In a power cabinet, a shelf of plug-in units sits under a door. One piece closes the gap between them and roofs the shelf. Datum: middle of its front top edge; x to the right, sizes in mm.

- Front opening 558 wide; from 25 back, the side walls are 597 apart.
- Units below reach 289 back, and the controller's top lies 40 down. Cables drop behind, from 300 back.
- Blank plate behind the front, M3 screws at x -125, 4 and 133, 34 down.
- Wrist-strap socket, M8, at x -256, 21 down.
- Door pin, 8 mm, upright at x 253.5, 11 back; 2.4 kN sideways, shared with a 4 mm plate underneath that starts 3 behind the front.
- Earth studs: M6 at x 200, 110 back; M8 at x 235, 255 back.
- 2,000 a year, indoors.

One folded sheet does both jobs: a flat top 290 mm deep, just past the units and clear of the cables, and a front face 39 mm high, which leaves 1 mm above the controller.

The sheet is 1.5 mm DC01, laser-cut, folded, and powder coated after welding. At the front it is 558 mm wide. From 30 mm back it widens to 597 mm, with 20 mm side flanges turned down as weld laps on the walls. A 15 mm fold stiffens the rear edge.

The pin hole is 8.4 mm, for play after coating. The sheet alone would see 2,400 / (8 x 1.5) = 200 MPa there, which could mark it, so the underside stays flat for the 4 mm plate: the front fold's inside radius ends 3 mm back, where the plate begins. The stud holes are 6 and 8 mm, for pressed-in studs that give bare earth points on a painted part.

CAD program (FreeCAD, mm):

```python
"""Divider. The strip under the door, and the roof of the shelf."""

import FreeCAD as App
import Part
from FreeCAD import Vector

WIDTH = 600
T = 1.5
BORDER = 21
RETURN = 25
OUTSIDE = WIDTH / 2
INSIDE = OUTSIDE - T
JAMB = OUTSIDE - BORDER
DIVIDER_Z, DIVIDER_FACE, DIVIDER_DEPTH = 890, 39, 290
WRIST = (-256, 869)
DIVIDER_STUD = (235, 255)
LEAF_W = 551
HINGE_X = LEAF_W / 2 - 22
HINGE_Y = 11
PIN_D = 8
FRAME_STUD = (200, 110)
HEAD_SCREWS, HEAD_SCREW_Z = (-125, 4, 133), 856

X, Y, Z = Vector(1, 0, 0), Vector(0, 1, 0), Vector(0, 0, 1)


def bent(origin, across, axis, length, low, high, low_leg, high_leg):
    """Sheet of thickness T along an axis, with a leg down at each end, bent at an inside radius of T."""
    profile = [
        (high, -high_leg),
        (high, 0),
        (low, 0),
        (low, -low_leg),
        (low + T, -low_leg),
        (low + T, -T),
        (high - T, -T),
        (high - T, -high_leg),
    ]
    points = [origin + across * u + Z * v for u, v in profile]
    sheet = Part.Face(Part.makePolygon(points + points[:1])).extrude(axis * length)
    for z, radius in [(-T, T), (0, 2 * T)]:
        corners = [
            e
            for e in sheet.Edges
            if abs(e.CenterOfMass.z - z) < 1e-6
            and e.tangentAt(e.FirstParameter).cross(axis).Length < 1e-6
        ]
        sheet = sheet.makeFillet(radius, corners)
    return sheet


strip = bent(Vector(-JAMB, 0, 0), Y, X, 2 * JAMB, 0, DIVIDER_DEPTH, DIVIDER_FACE, 15)
wings = bent(
    Vector(0, DIVIDER_DEPTH - 5, 0),
    X,
    -Y,
    DIVIDER_DEPTH - 5 - (RETURN + 5),
    -INSIDE,
    INSIDE,
    20,
    20,
)
divider = strip.fuse(wings).removeSplitter()

# Holes in the roof
for (x, y), d in [((HINGE_X, HINGE_Y), PIN_D + 0.4), (FRAME_STUD, 6), (DIVIDER_STUD, 8)]:
    divider = divider.cut(Part.makeCylinder(d / 2, T, Vector(x, y, -T)))

# Holes in the front face
screws = [
    Part.makeCylinder(3.4 / 2, T, Vector(x, 0, HEAD_SCREW_Z - DIVIDER_Z), Y) for x in HEAD_SCREWS
]
wrist = Part.makeCylinder(8.4 / 2, T, Vector(WRIST[0], 0, WRIST[1] - DIVIDER_Z), Y)

result = divider.cut(screws + [wrist])
Part.show(result)
```
